A pump's stroke is reduced by a hollow piston that oil lifts off a fixed guide. Design that piston; heights count from the cover's face.

- Guide: 27.97 mm rod with an oilway through it, tip at 50.15 mm. Its hexagonal collar, 30 mm across flats, is 6 mm high and serves as the stop.
- Pushed piece: a flat bronze shoe, 26.5 mm across. Its sole is at 61.15 mm when the piston rests on the stop, and rises 22.85 mm.
- The shoe's middle wanders from 1.5 mm on one side of the piston's axis to 2 mm on the other.
- Oil inside: up to 280 bar, 17 kN. Oil outside, at case pressure.
- A turning rotor passes 18 mm from the piston's axis.
- 1,000 a year.

The piston slides on a steel guide and a shoe slides on its end, so both surfaces must be hard. It is turned from case-hardening steel and carburised, and its bore and face are ground.

Its length is 55.15 mm, the distance from collar to shoe, so the skirt itself lands on the stop. The 28 mm bore has 0.03 mm of play and needs no seal, as leakage returns to the case. At full lift about 20 mm of the guide is still inside.

The outside is a plain 34 mm cylinder. The shoe reaches 15.3 mm from the axis and stays on the face, and the rotor is cleared by 1 mm. The wall is 3 mm: 28 x 28 / (2 x 3) = 131 MPa at 280 bar.

The crown is 8 mm thick and clears the guide's tip by 3 mm. The shoe backs most of it.

The model, in OpenSCAD:

```openscad
// Control piston. Its face is at z = 0.

$fn = 96;

EDGE = 0.5;
JOINT = -180;
SWASH = 17.5;
PIVOT = -84;
SOLE = 12;
ARM_R = 76;
CROWN = 8;
THROW = ARM_R * sin(SWASH);
CONTROL_FACE = PIVOT - SOLE - THROW;

bore = 28;
skirt = 34;  // its skirt is the stop at full stroke
length = CONTROL_FACE - JOINT - 6;

module piston() {
    rotate_extrude()
        polygon([
            [0, 0],
            [skirt / 2 - EDGE, 0],
            [skirt / 2, -EDGE],
            [skirt / 2, -length + EDGE],
            [skirt / 2 - EDGE, -length],
            [bore / 2 + EDGE, -length],
            [bore / 2, -length + EDGE],
            [bore / 2, -CROWN],
            [0, -CROWN]
        ]);
}

piston();
```
